After each service the camera of our pipe crawler is filled with dry gas through a port in its side. A check valve holds the gas. What we need is a plug that keeps water and grit off the valve, down to 10 m.

Datum: the flat outer face round the port.
- Port: M6 thread through 12 mm of anodised aluminium.
- Check valve: its end lies 12 mm below the face and must not be touched.
- Seal: a bonded washer, 6.2 × 11 × 1 mm, on the face.
- The flat ends 10 mm from the port's centre.

It sits outside, rubs along pipe walls, and must open with a tool that every van carries. One per camera, 200 a year.

A small threaded round part is lathe work. It is turned from stainless 303, which cuts well and stands sewage without plating.

The head is 12 mm across, so it covers the 11 mm washer and stays within the flat. It is only 2.6 mm high with a bevelled rim, and stands 3.6 mm off the face on its washer, so there is little to catch on a pipe wall. A slot 1.6 mm wide and 1.2 mm deep takes an ordinary screwdriver and leaves 1.4 mm of metal below it.

The stem is 9 mm long. With the washer it reaches 8 mm into the port and stays 4 mm clear of the valve. Its first 0.8 mm are a collar 6 mm across, which lets the washer's 6.2 mm bore slip only 0.1 mm off centre. Round a stem relieved right up to the head the washer could slip 0.8 mm; its rubber would then hang over the port's mouth on one side, and the plug might leak. The collar is 0.2 mm shorter than the washer is thick, so it stays off the face. From there to 2 mm the stem is relieved to 4.6 mm, so the thread can't stop the head before the washer is squeezed. The 7 mm of thread that remain are more than one diameter, enough for aluminium that is opened at every service.

CAD program (build123d, mm):

```python
"""Fill plug. z = 0 is the underside of its head, 1 mm (the washer) outside the face round the port; z points outward."""

from build123d import *

PROFILES = []


def at_z(z):
    return Plane.XY.offset(z)


def block(x0, x1, y0, y1, z0, z1, r=0, mode=Mode.ADD):
    """A pad or pocket between limits, its upright corners rounded by r."""
    with BuildSketch(at_z(z0)) as plan:
        with Locations(((x0 + x1) / 2, (y0 + y1) / 2)):
            RectangleRounded(abs(x1 - x0), abs(y1 - y0), r) if r else Rectangle(abs(x1 - x0), abs(y1 - y0))
    extrude(plan.sketch, z1 - z0, mode=mode)


def outline(points, plane=Plane.XY):
    with BuildSketch(plane) as shape:
        with BuildLine():
            Polyline(*points, close=True)
        make_face()
    return shape.sketch


def turned(profile, mode=Mode.ADD):
    """Revolves a half section, given as (radius, z), about z."""
    PROFILES.append(profile)
    revolve(outline(profile, Plane.XZ), Axis.Z, mode=mode)


with BuildPart() as plug:
    # the collar under the head centres the washer, and is shorter than the washer is thick
    turned([(0, -9), (2.3, -9), (3, -8.3), (3, -2), (2.3, -2), (2.3, -0.8), (3, -0.8), (3, 0), (6, 0), (6, 2), (5.4, 2.6), (0, 2.6)])
    block(-7, 7, -0.8, 0.8, 1.4, 3, mode=Mode.SUBTRACT)

result = plug.part
```
